Design the shaft that joins a bevel gear to a second gear in a robot's wrist. Positions are along its axis, from the point where the bevel gears' axes meet.

- Bevel gear: bore 20 mm, from 22 to 60 mm, then a 2 mm shim.
- Two 6004 bearings, 20 mm bore, at 62 to 74 and 112 to 124 mm.
- A 2 mm shim, then the second gear: bore 20 mm, hub from 126 to 156 mm.
- Both gears must come off for shimming, and must sit tight against their shims.
- Peak torque 60 N m, reversing. The bevel's teeth also push sideways with 2.3 kN at 26 mm.
- It runs in grease. Three go into each robot, 1,800 a year.

Gears that have to come off again call for keys and end screws, not presses. Each end gets an M8 thread 20 mm deep. The shaft stops 0.5 mm short of each gear's outer face, so the washer clamps the gear, shim and bearing ring instead of the shaft's end.

Between the bearings the shaft stays at 25.4 mm, the size of the bright bar. That gives both inner rings a shoulder without further turning. The journals are ground to 20.01 mm for a light press.

The keyseats are 6 mm wide and 3.5 deep, 28 mm long under the bevel and 25 under the second gear. Over the 16.5 mm of core left there, 60 N m makes 68 MPa in shear. The bevel's push bends the shaft at the keyseat's end, 56 mm out, with 2.3 × 30 = 69 N m, or about 160 MPa on the same core. Hardened and tempered 42CrMo4 carries both with room to spare.

The model, in CadQuery:

```python
"""Cross shaft."""

import math
import cadquery as cq

SNUG = 0.01
PITCH = {8: 1.25}
KEY = {20: (6, 6, 3.5)}  # DIN 6885 by shaft: width, height, depth in the shaft
SHIM = 2  # DIN 988, picked at assembly to set each mitre's mesh

BEARING_BORE, BEARING_WIDTH = 20, 12  # 6004
CARTRIDGE_FROM = 62
CARTRIDGE_TO = 124
SIDE_GEAR_TO = 156
MITRE_FRONT = 22  # from the apex


def tapped(thread, depth):
    """A drill for a tapped hole that goes down from the origin."""
    pitch = PITCH[thread]
    drill = math.floor((thread - pitch) * 10 + 0.51) / 10
    drill_depth = depth + 2.5 * pitch
    point = drill / 2 * math.tan(math.radians(20))
    return (
        cq.Workplane("XZ")
        .polyline([
            (0, 4),
            (thread / 2, 4),
            (thread / 2, -depth),
            (drill / 2, -depth),
            (drill / 2, -drill_depth),
            (0, -drill_depth - point),
        ])
        .close()
        .revolve(360, (0, 0), (0, 1))
    )


def key_seat(shaft, start, length):
    """A keyseat on the +x side of a shaft along z."""
    width, _, depth = KEY[shaft]
    return (
        cq.Workplane("YZ", origin=(shaft / 2 - depth, 0, start + length / 2))
        .slot2D(length, width, 90)
        .extrude(shaft / 2 + depth)
    )


TAIL_D = 25.4
JOURNAL = BEARING_BORE + SNUG
MITRE_KEY = (BEARING_BORE, MITRE_FRONT + 6, 28)
CROSS_KEYS = (MITRE_KEY, (BEARING_BORE, CARTRIDGE_TO + SHIM + 2, 25))
CROSS_ENDS = MITRE_FRONT + 0.5, SIDE_GEAR_TO - 0.5


def make_cross_shaft():
    start, end = CROSS_ENDS
    near_end, far_end = CARTRIDGE_FROM + BEARING_WIDTH, CARTRIDGE_TO - BEARING_WIDTH

    tail = (
        cq.Workplane("XY", origin=(0, 0, near_end))
        .circle(TAIL_D / 2)
        .extrude(far_end - near_end)
        .edges("%CIRCLE")
        .chamfer(0.5)
    )
    shaft = (
        cq.Workplane("XY", origin=(0, 0, start))
        .circle(JOURNAL / 2)
        .extrude(end - start)
        .edges("%CIRCLE")
        .chamfer(1)
        .union(tail)
    )
    for key in CROSS_KEYS:
        shaft = shaft.cut(key_seat(*key))

    drill = tapped(8, 20)
    return (
        shaft
        .cut(drill.mirror("XY").translate((0, 0, start)))
        .cut(drill.translate((0, 0, end)))
    )


result = make_cross_shaft()
```
